One of the gripper's two rails should also feed vacuum to all ten suction cups, so that no separate distributor is needed.

Take the rail's middle as zero. Six cups hang on its outer side, the last ones at ±412 mm. Their bought clamp blocks are 48 mm wide and grip a 40 mm square profile with 8 mm T-slots. Users shift them along the rail. Cross straps hold the rail from below at ±170 mm, also by slot nuts. A vacuum filter plugs into the outer side at zero with a 10 mm spigot. Ten 6 mm hoses, with G1/8 fittings, must reach the cups of both rails.

Each cup loads the rail with up to 100 N. Leaks waste compressed air, and every gram counts against the payload. 800 a year.

I use a hollow 40 mm extrusion in 6063-T6. It has slots on three sides, and the top stays closed. Under that top lies a sealed chamber, 13 × 19.5 mm, with 3 mm of metal between it and the slots. Slot nuts therefore never open the vacuum.

The top wall is 7 mm thick, enough for the G1/8 threads of ten hose ports. A 10 mm hole at the middle goes through the outer slot into the chamber for the filter.

The outer clamp blocks end at 436 mm, so the rail is 880 mm long. Its ends hang well past the straps. The rail also tilts over the straps, which are 340 mm apart, so an outer cup bends one end by 100 × 242² × (242 + 340) / (3 × 69,000 × 150,000) = 0.11 mm, which the cups don't notice.

Four M4 threads in each end hold a cap and gasket over the chamber. The profile is sawn, drilled and tapped. Everything else comes from the extrusion.

The model, in FreeCAD:

```python
"""Manifold rail."""

import FreeCAD as App
import Part
from FreeCAD import Vector

UP = Vector(0, 0, 1)
NEAR = Vector(0, -1, 0)
FAR = Vector(0, 1, 0)
FRONT = Vector(-1, 0, 0)
PITCH = {4: 0.7, 9.73: 0.907}
G18 = 9.73


def corners(w, h):
    return [(i * w / 2, j * h / 2) for i, j in ((-1, -1), (1, -1), (1, 1), (-1, 1))]


def tap_drill(d):
    return round((d - PITCH[d]) * 20) / 20


def tapped(point, out, d, thread):
    """A thread of d over the length thread, with its tap drill going deeper; out points out of the metal."""
    drill = Part.makeCylinder(tap_drill(d) / 2, thread + 3 * PITCH[d], point, -out)
    return drill.fuse(Part.makeCylinder(d / 2, thread, point, -out))


RAIL = 40
RAIL_LONG = 880
RAIL_ROUND = 8
END_SCREWS = corners(27, 27)
RAIL_ROOM, RAIL_ROOF = (13, 19.5), 7  # the closed chamber that carries the vacuum, and the wall over it
SLOT = [(4.1, 1), (4.1, -3.5), (8, -3.5), (8, -7.5), (5, -10.5)]  # half of an 8 mm T-slot: from its middle, from the face
RAIL_PORTS = {-1: (-372, -292, -166, 166, 292, 372), 1: (-332, -226, 226, 332)}  # where each stem's tube enters the left rail
FILTER_PORT = 10


def both_halves(points):
    return [*points, *((-x, y) for x, y in points[::-1])]


def long_edges(shape):
    """The edges that run along the rail."""
    return [e for e in shape.Edges if abs(e.Length - RAIL_LONG) < 1e-4 and abs(e.CenterOfMass.y) < 1e-4]


def rounded_bar(w, h, r, top):
    """A bar as long as the rail, with its long edges rounded by r."""
    bar = Part.makeBox(w, RAIL_LONG, h, Vector(-w / 2, -RAIL_LONG / 2, top - h))
    return bar.makeFillet(r, long_edges(bar))


rail = rounded_bar(RAIL, RAIL, RAIL_ROUND, RAIL / 2)

points = [Vector(x, -RAIL_LONG / 2, RAIL / 2 + z) for x, z in both_halves(SLOT)]
slot = Part.Face(Part.makePolygon(points + points[:1])).extrude(Vector(0, RAIL_LONG, 0))
for turn in (90, 180, 270):
    rail = rail.cut(slot.rotated(Vector(0, 0, 0), Vector(0, 1, 0), turn))
rail = rail.makeFillet(0.5, [e for e in long_edges(rail)
                             if min(abs(e.CenterOfMass.x), abs(e.CenterOfMass.z)) < RAIL / 4])

rail = rail.cut(rounded_bar(*RAIL_ROOM, 1, RAIL / 2 - RAIL_ROOF))

# cap threads
cuts = [tapped(Vector(x, end.y * RAIL_LONG / 2, z), end, 4, 10) for end in (NEAR, FAR) for x, z in END_SCREWS]
# tube ports
cuts += [tapped(Vector(0, y, RAIL / 2), UP, G18, RAIL_ROOF + 4) for side in RAIL_PORTS for y in RAIL_PORTS[side]]
# filter port
cuts.append(Part.makeCylinder(FILTER_PORT / 2, RAIL / 2 - 4, Vector(-RAIL / 2, 0, 0), -FRONT))

result = rail.cut(cuts)
Part.show(result)
```
